A small camera tilts inside a clear tube with a 106 mm bore. This piece carries one end of its shaft and the servo that turns it. The tilt axis is the tube's axis and our datum.

- Shaft bearing: 5 x 11 x 5 mm, flush with the inner face. The shaft's shoulder holds it from inside; it must not escape outward.
- Servo: output 24 mm below the axis, up to 0.3 N m, geared 1:1 to the shaft by two 24-tooth gears of module 1, inboard of this piece. Its case, 29 x 13 mm with its middle 6.5 mm aft of the output, ends flush with the inner face. Its ears rest 6 mm further out, with M2 screws 11.5 mm ahead and 24.5 mm aft. It goes in from outside with its 16 mm horn fitted.
- Support: a plate 36 mm aft, with M3 screws 10 mm above and below the axis, 3 mm outboard of the inner face.

A lamp shines outboard of it; keep the glare off the lens. Dry; 30 a year.

The servo's ears set the thickness at 6 mm, so the part is milled from acetal plate of that size. Acetal holds a pressed bearing and takes small threads. Black, it also swallows stray light.

The bearing seat is 10.95 mm, a press fit of 0.05 mm, and 5 mm deep. The last millimetre narrows to 9.5 mm, and this lip keeps the bearing from moving outward.

The servo's window has 0.3 mm of play all round. A 17.2 mm hole overlaps it so that the horn passes through. The gears mesh 12 mm above the output, so 0.3 N m pushes the servo fore or aft with 25 N and down with 9 N. With the ears' screws 36 mm apart, the front M2 screw takes up to about 19 N, or 1.6 MPa on 6 mm of thread: little for acetal.

Below, the outline drops to 36 mm to surround the servo. Ahead, a nose 40 mm high reaches to a radius of 50 mm, 3 mm from the tube, and shades the lens from the lamp. Two M3 threads, 8 mm deep, enter the rear edge.

The model, in FreeCAD:

```python
"""Servo cheek. The tilt axis is z, outboard from the inner face; x points aft and y up."""

import math
import FreeCAD as App
import Part
from FreeCAD import Vector

PITCH = {2: 0.4, 2.5: 0.45, 3: 0.5, 4: 0.7, 5: 0.8, 6: 1.0, 10: 1.5}  # ISO metric coarse


def core(m):
    """Tap drill."""
    return round(m - PITCH[m], 2)


def core_depth(m, depth):
    """Depth of the tap drill for a blind thread."""
    return round(depth + 2 * PITCH[m], 1)


X = Vector(1, 0, 0)
Z = Vector(0, 0, 1)
CHASSIS_Y = 36
CHEEK_THICK = 6
CHEEK_HALF = 20
CHEEK_REACH = 50
CHEEK_SCREWS_Z = (10, -10)
CHEEK_TAP = 8
BEARING_WIDTH = 5
BEARING_SEAT = 10.95
BEARING_LIP = 9.5
MODULE = 1
TEETH = 24
SERVO_Z, SERVO_CASE, SERVO_OFFSET, SERVO_EARS, HORN = -MODULE * TEETH, (29, 13, 30), 6.5, (-11.5, 24.5), 16
CHEEK_NOSE = math.sqrt(CHEEK_REACH**2 - CHEEK_HALF**2)
CHEEK_LOBE = [(-20, -36), (CHASSIS_Y - 6, -36), (CHASSIS_Y, -30)]


def oblong(x0, y0, x1, y1, radius, height):
    """A block on the xy plane with rounded upright edges."""
    block = Part.makeBox(x1 - x0, y1 - y0, height, Vector(x0, y0, 0))
    return block.makeFillet(radius, [e for e in block.Edges if e.BoundBox.ZLength > height / 2])


def disc(d, z0, z1):
    return Part.makeCylinder(d / 2, z1 - z0, Vector(0, 0, z0))


def drill(places, d, depth, way=Z):
    """Holes sunk from places, against way."""
    return [Part.makeCylinder(d / 2, depth, place, way * -1) for place in places]


def tap(places, m, depth, way=Z):
    """A blind thread and the end of its tap drill."""
    return drill(places, m, depth, way) + drill(places, core(m), core_depth(m, depth), way)


def cheek_outline(lobe):
    """The nose reaches nearly to the tube and keeps the lamps' glare off the lens."""
    points = [(-CHEEK_NOSE, -CHEEK_HALF), *lobe, (CHASSIS_Y, CHEEK_HALF), (-CHEEK_NOSE, CHEEK_HALF)]
    points = [Vector(x, y, 0) for x, y in points]
    nose = Part.Arc(points[-1], Vector(-CHEEK_REACH, 0, 0), points[0]).toShape()
    return Part.Face(Part.Wire(Part.makePolygon(points).Edges + [nose]))


SERVO_HALF = [size / 2 + 0.3 for size in SERVO_CASE[:2]]
SERVO_WINDOW = oblong(SERVO_OFFSET - SERVO_HALF[0], SERVO_Z - SERVO_HALF[1], SERVO_OFFSET + SERVO_HALF[0], SERVO_Z + SERVO_HALF[1], 2, CHEEK_THICK)
HORN_HOLE = HORN + 1.2
CHEEK_TAPS = [Vector(CHASSIS_Y, z, CHEEK_THICK / 2) for z in CHEEK_SCREWS_Z]

cheek = cheek_outline(CHEEK_LOBE).extrude(Vector(0, 0, CHEEK_THICK))
cuts = [
    SERVO_WINDOW,
    *drill([Vector(0, SERVO_Z, CHEEK_THICK)], HORN_HOLE, CHEEK_THICK),
    disc(BEARING_LIP, 0, CHEEK_THICK),
    disc(BEARING_SEAT, 0, BEARING_WIDTH),
    *drill([Vector(y, SERVO_Z, CHEEK_THICK) for y in SERVO_EARS], 2, CHEEK_THICK),
    *tap(CHEEK_TAPS, 3, CHEEK_TAP, X),
]
for tool in cuts:
    cheek = cheek.cut(tool)

result = cheek
Part.show(result)
```
